We need the bracket that fixes a small servo to the robot link below it. Heights are from the link's face.

- Link: four M3 threads on a 14 mm circle, at 45° to the servo's axis. Their screw heads lie under the servo.
- Servo case: 40 mm between its two mounting faces, 20 mm wide, underside 7 mm up. Each face has three M2 threads, 7 mm from a point 17 mm up: one on each side and one below.
- A 19 mm disc turns beside each face, starting 1.5 mm out, its centre 37 mm up.
- A swinging arm passes 4.5 mm outside each face. M2 heads are 1.3 mm high.

At stall the case twists with 3.9 N·m about the disc axis, shared by both faces. Indoor use, 5,000 a year, and the price is tight.

The case is held on two opposite faces and the link on a third, so the shape is a U. Milling it from solid would waste most of the block. At 5,000 a year I pierce, blank and bend it from 2 mm 5052-H32 in a progressive die, then anodise it.

The U is 40 mm inside and 20 mm wide. Between the arms and the link screws, each end of the web carries half the twist: 1,950 / (0.312 × 20 × 2²) = 78 MPa in shear, against about 110 at yield.

The arms end in a 10 mm radius about the screw centre, so they stop 27 mm up, 0.5 mm below the disc. Sheet and M2 heads take 3.3 of the 4.5 mm beside the swinging arm. The case stands 5 mm above the web, clear of the 2 mm inside bends and with room for M3 heads.

Screw holes are 2.2 and 3.2 mm. Each arm also has an 8 mm eye, and the web a 6 mm centre hole.

CAD program (CadQuery, mm):

```python
"""Base bracket."""

import cadquery as cq

CASE_DEPTH = 40
M2, M3 = 2, 3
CLEARANCE = {M2: 2.2, M3: 3.2}
SHEET, BRACKET_WIDTH = 2, 20
BEND_RADIUS = 2  # 5052 sheet takes no sharper bend
BOLT_CIRCLE = 14  # the standard 25T servo disc: 4 x M3 on 14
BASE_INSIDE, BASE_EYE_HEIGHT, BASE_EYE = CASE_DEPTH, 17, 8
BASE_CENTRE_HOLE, WEB_HOLE = 6, CLEARANCE[M3]


def u_bracket(inside, height):
    """A sheet bent to a U, its web on z = 0."""
    outer = (
        cq.Workplane("XY")
        .box(inside + 2 * SHEET, BRACKET_WIDTH, height, centered=(True, True, False))
        .edges("|Y and <Z")
        .fillet(BEND_RADIUS + SHEET)
    )
    inner = (
        cq.Workplane("XY", origin=(0, 0, SHEET))
        .box(inside, BRACKET_WIDTH, height, centered=(True, True, False))
        .edges("|Y and <Z")
        .fillet(BEND_RADIUS)
    )
    return outer.cut(inner)


def base_arm():
    """Across the arm and up from the floor."""
    return (
        cq.Workplane("YZ")
        .moveTo(-BRACKET_WIDTH / 2, 0)
        .lineTo(BRACKET_WIDTH / 2, 0)
        .lineTo(BRACKET_WIDTH / 2, BASE_EYE_HEIGHT)
        .threePointArc(
            (0, BASE_EYE_HEIGHT + BRACKET_WIDTH / 2),
            (-BRACKET_WIDTH / 2, BASE_EYE_HEIGHT),
        )
        .close()
        .center(0, BASE_EYE_HEIGHT)
        .circle(BASE_EYE / 2)
        .polarArray(BOLT_CIRCLE / 2, 180, 180, 3)
        .circle(CLEARANCE[M2] / 2)
        .extrude(BASE_INSIDE, both=True)
    )


bracket = (
    u_bracket(BASE_INSIDE, BASE_EYE_HEIGHT + BRACKET_WIDTH)
    .intersect(base_arm())
    .faces("<Z")
    .workplane(origin=(0, 0, 0))
    .hole(BASE_CENTRE_HOLE)
    .faces("<Z")
    .workplane(origin=(0, 0, 0))
    .polarArray(BOLT_CIRCLE / 2, 45, 360, 4)
    .hole(WEB_HOLE)
)

result = bracket
```
